Hold two gearmotors side by side in a crawler's bay, in line with their pinion bearings, and lead away their heat: 21 W each, into the bay's floor. A fitter must lift the whole unit out upward.

Zero is on the bay's floor, on the centreline; x to the rear. The bay runs from x −61 to 56, 45 wide, corners 6.5; a circuit board lies 40 above the floor. The unit drops in 18.5 forward of its place, then slides back into mesh. The board's two front posts, 5 mm hexagons screwed into the floor at x −45, y ±7, go in after the unit and come out before it. Floor threads: M4 at x −38 and 43.3, y 0.

Motors: 22 diameter, 74 long, axes at y ±11.25, 19 high; output faces at x 40, pilots 9 × 2, two M3 face threads each, 8.5 above and below the axis. Behind them a bearing housing joins at x 47.5 with four M3 screws at y ±11.25, 4 and 34 high; its first bearings, 19 outside, begin at x 46. Torque: 3 N·m a motor. We build 200 a year.

Heat and alignment point to one solid piece, milled from 6061 aluminium. A sheet bracket would hold the motors but not cool them.

The motors lie in two 22.2 mm troughs in a saddle 61.5 mm long, with paste in the gap. Some 8 mm of metal lies between them and the floor, so 42 W over that area costs about 1 K in the aluminium.

At the rear an upright wall, 7.5 mm thick, takes the motor faces. Its back has 19 mm recesses, 1.5 mm deep, that centre the first bearings, so motor, bearing and housing share one line.

The foot starts at x −42: set 18.5 mm forward it still clears the bay's end by 0.5 mm. Its front corners are rounded to 6.7 mm to pass the bay's, and it is 44.9 mm wide. Both floor screws are reached from above; the rear one goes down through the wall, with its head in a slot.

The part in CadQuery (millimetres):

```python
"""Motor bracket. x and y are the brief's; z counts from the ground under the wheels, so the bay's floor is at 41."""

import cadquery as cq

WHEEL_D = 120
AXLE_Z = WHEEL_D / 2
SIDES = (-1, 1)
SLIP = 0.1
SEAM = 0.2
SLIDE_FIT = 0.01
PITCH = {2: 0.4, 2.5: 0.45, 3: 0.5, 4: 0.7, 5: 0.8, 8: 1, 12: 0.5, 16: 1.5}  # ISO 261; M12 x 0.5 is the S-mount of board lenses, M16 x 1.5 a cable gland's
CLEAR = {2: 2.2, 2.5: 2.7, 3: 3.4, 4: 4.5, 5: 5.5}  # ISO 273
SINK = 2.24  # ISO 10642 head, in diameters

MOTOR_D = 22
MOTOR_L = 74
MOTOR_Y = 11.25
MOTOR_X = 40
MOTOR_SCREW_R = 8.5
PINION_BEARING = (10, 19, 5)
PINION_BEARING_X = (46, 61)
BAY_HALF = 22.5
BAY_R = 6.5
MAIN_FLOOR = 41
BRACKET_SCREWS = [(-38, 0), (43.3, 0)]
BRACKET_FRONT = -42
BRACKET_BACK = 47.5
BRACKET_TOP = 79
FOOT_TOP, BRACKET_SEAT, BRACKET_SLOT, BRACKET_RELIEF = 48, 76, 9, PINION_BEARING_X[0] - 0.8
SADDLE_X, SADDLE_TOP, SADDLE_D = (MOTOR_X - MOTOR_L + 1, 28.5), 54, MOTOR_D + SEAM  # thermal paste in the troughs and under the foot leads 21 W a motor to the body, at under 0.5 K/W
HOUSING_SCREWS = [(s * MOTOR_Y, AXLE_Z + k * 15) for s in SIDES for k in SIDES]
MOTOR_AXES = [(s * MOTOR_Y, AXLE_Z) for s in SIDES]
MOTOR_SCREWS = [(y, z + k * MOTOR_SCREW_R) for y, z in MOTOR_AXES for k in SIDES]


def block(start, end, half, bottom, top):
    return cq.Workplane("XY", origin=(start, 0, bottom)).box(end - start, 2 * half, top - bottom, centered=(False, True, False))


half = BAY_HALF - SLIP / 2

# foot
foot = block(BRACKET_FRONT, BRACKET_BACK, half, MAIN_FLOOR, FOOT_TOP).edges("|Z and <X").fillet(BAY_R + SEAM)

# saddle with a trough for each motor
troughs = (
    cq.Workplane("YZ", origin=(SADDLE_X[0], 0, 0))
    .pushPoints(MOTOR_AXES)
    .circle(SADDLE_D / 2)
    .extrude(SADDLE_X[1] - SADDLE_X[0])
)
saddle = block(*SADDLE_X, half, FOOT_TOP, SADDLE_TOP).cut(troughs)

# wall, slotted at the top
wall = block(MOTOR_X, BRACKET_BACK, half, FOOT_TOP, BRACKET_TOP).cut(
    block(MOTOR_X, BRACKET_BACK, BRACKET_SLOT / 2, BRACKET_SEAT, BRACKET_TOP)
)

piece = foot.union(saddle).union(wall)

# bearing pilots, with a chamfer at the mouth
piece = (
    piece.copyWorkplane(cq.Workplane("YZ", origin=(BRACKET_BACK, 0, 0)))
    .pushPoints(MOTOR_AXES)
    .hole(PINION_BEARING[1] + SLIDE_FIT, BRACKET_BACK - PINION_BEARING_X[0])
    .faces(">X")
    .edges("%CIRCLE")
    .chamfer(0.3)
)

# bearing reliefs, motor screw heads and tapped housing screws
piece = (
    piece.copyWorkplane(cq.Workplane("YZ", origin=(BRACKET_BACK, 0, 0)))
    .pushPoints(MOTOR_AXES)
    .hole(15, BRACKET_BACK - BRACKET_RELIEF)
    .pushPoints(MOTOR_SCREWS)
    .hole(8.2, BRACKET_BACK - BRACKET_RELIEF)
    .pushPoints(HOUSING_SCREWS)
    .hole(3, BRACKET_BACK - MOTOR_X)
    .pushPoints(HOUSING_SCREWS)
    .hole(3 - PITCH[3], BRACKET_BACK - MOTOR_X + 2 * PITCH[3])
)

# motor pilots and countersunk motor screws
piece = (
    piece.copyWorkplane(cq.Workplane("YZ", origin=(BRACKET_RELIEF, 0, 0)))
    .pushPoints(MOTOR_AXES)
    .hole(9, BRACKET_RELIEF - MOTOR_X)
    .pushPoints(MOTOR_SCREWS)
    .cskHole(CLEAR[3], SINK * 3, 90, BRACKET_RELIEF - MOTOR_X)
)

# floor screws
piece = (
    piece.copyWorkplane(cq.Workplane("XY", origin=(0, 0, BRACKET_TOP)))
    .pushPoints(BRACKET_SCREWS)
    .hole(CLEAR[4], BRACKET_TOP - MAIN_FLOOR)
)

result = piece
```
